The body of a rear derailleur swings 70° about a pivot on its mounting plate, pushed to one end by a spring. This part doesn't turn. It limits the swing and anchors the spring's fixed end.

Datum: pivot axis at x = y = 0; z = 0 on the mounting plate's outer face, where the part lies.

- The pivot shaft clamps it to the mounting plate through a 5.6 mm square neck with 0.8 mm corners.
- The spring's hook, 2 mm square wire with 0.3 mm edges, comes down at x = -7.9, y = 0 and may pass on into the mounting plate.
- The body's wall lies 9.2 to 10.8 mm below the axis. Its rim turns at z = 2.5; a notch in it reaches z = 5.9.
- The notch's ends must land on faces at x = 2.8 and x = 4.8.
- Spring torque 0.5 N m at the rest stop, 1.5 N m at the other end; repeated knocks.
- 500,000 a year, outdoors.

One stamping does both jobs. The two stop faces are 2 mm apart, so I use 2 mm sheet and bend up a tab whose two sides are the faces. The flat part then stays 0.5 mm under the turning rim.

The tab is 4.6 mm wide and reaches from 8.6 to 13.2 mm below the axis, so it crosses the whole 1.6 mm wall. It ends at z = 5.1, which leaves 0.8 mm to the notch's top. At rest it carries 0.5 N m / 10 mm = 50 N; at the other end the spring pulls the body away from it. That is little, but the edge of the wall knocks on it, so the DC01 steel is case-hardened after forming and then zinc plated.

The bend has an inside radius of 1 mm, half the thickness. The square hole is 5.7 mm, a close fit on the neck. The hook measures about 2.6 mm over its rounded corners and gets a 2.7 mm hole, with 2 mm of metal outside it.

The model, in OpenSCAD:

```openscad
// Stop plate.

$fn = 96;

SQUARE = 5.6;
SQUARE_R = 0.8;
HOOK_R = 3;
ANCHOR_D = 2.7;
UPPER_COIL = [7.3, 7, 180];
STOP_T = 2;
STOP_R = 11.3;
NOSE_X = 2.8;
NOSE_Y = -13.2;
NOSE_TAB = [4.6, 3.1];

eps = 0.01;

function polar(radius, angle) = radius * [cos(angle), sin(angle)];

// Where a pivot spring's inner hook stands.
function anchor(coil) = polar(norm([coil[0], HOOK_R]), coil[2]);

function unit(v) = v / norm(v);

// The arc of the given radius that rounds corner p between its neighbours.
function rounded(before, p, after, radius) =
    let (
        u = unit(before - p),
        v = unit(after - p),
        half_angle = acos(u * v) / 2,
        centre = p + unit(u + v) * radius / sin(half_angle),
        spoke = p + u * radius / tan(half_angle) - centre,
        start = atan2(spoke[1], spoke[0]),
        turn = atan2(cross(-u, v), -u * v),
        steps = ceil($fn * abs(turn) / 360)
    )
    [for (i = [0:steps]) centre + polar(radius, start + turn * i / steps)];

// A polygonal sheet whose corners are rounded where they give a radius.
module outline(corners, t) {
    n = len(corners);
    points = [for (c = corners) [c[0], c[1]]];
    linear_extrude(t)
        polygon([
            for (i = [0:n - 1])
                each len(corners[i]) == 3
                    ? rounded(points[(i + n - 1) % n], points[i], points[(i + 1) % n], corners[i][2])
                    : [points[i]]
        ]);
}

// A plain upright tab that stands height above the sheet, bent at an inside radius of half the thickness.
module tab(root, width, t, height) {
    inner = t / 2;
    outer = 1.5 * t;
    top = t + height;
    corner_r = 0.6;
    step = 360 / $fn;

    translate([root[0], root[1], 0])
        intersection() {
            // bent sheet, seen from the side
            rotate([90, 0, 0])
                linear_extrude(width + 2 * eps, center = true)
                    polygon([
                        [-eps, 0],
                        for (a = [0:step:90]) [outer * sin(a), outer - outer * cos(a)],
                        [outer, top + eps],
                        [inner, top + eps],
                        for (a = [90:-step:0]) [inner * sin(a), outer - inner * cos(a)],
                        [-eps, t]
                    ]);
            // width and rounded top corners, seen from the front
            rotate([90, 0, 90])
                translate([0, 0, -1])
                    linear_extrude(outer + 2)
                        hull() {
                            translate([-width / 2, -eps])
                                square([width, t]);
                            for (side = [-1, 1])
                                translate([side * (width / 2 - corner_r), top - corner_r])
                                    circle(corner_r);
                        }
        }
}

root = NOSE_X - STOP_T / 2;
width = NOSE_TAB[0];
height = NOSE_TAB[1];
half = 6.5;

module plate() {
    outline([
        [-STOP_R, 3.5, 3], [-STOP_R, -3.5, 3], [root - 1, NOSE_Y, 1], [root, NOSE_Y],
        [root, -half, 1], [half, -half, 3], [half, half, 3], [-4, half, 4]
    ], STOP_T);
}

module square_hole() {
    translate([0, 0, -eps])
        linear_extrude(STOP_T + 2 * eps)
            offset(r = SQUARE_R) offset(delta = -SQUARE_R)
                square(SQUARE + 0.1, center = true);
}

module pivot() {
    translate([each anchor(UPPER_COIL), -eps])
        cylinder(d = ANCHOR_D, h = STOP_T + 2 * eps);
}

union() {
    difference() {
        plate();
        square_hole();
        pivot();
    }
    tab([root, NOSE_Y + width / 2], width, STOP_T, height);
}
```
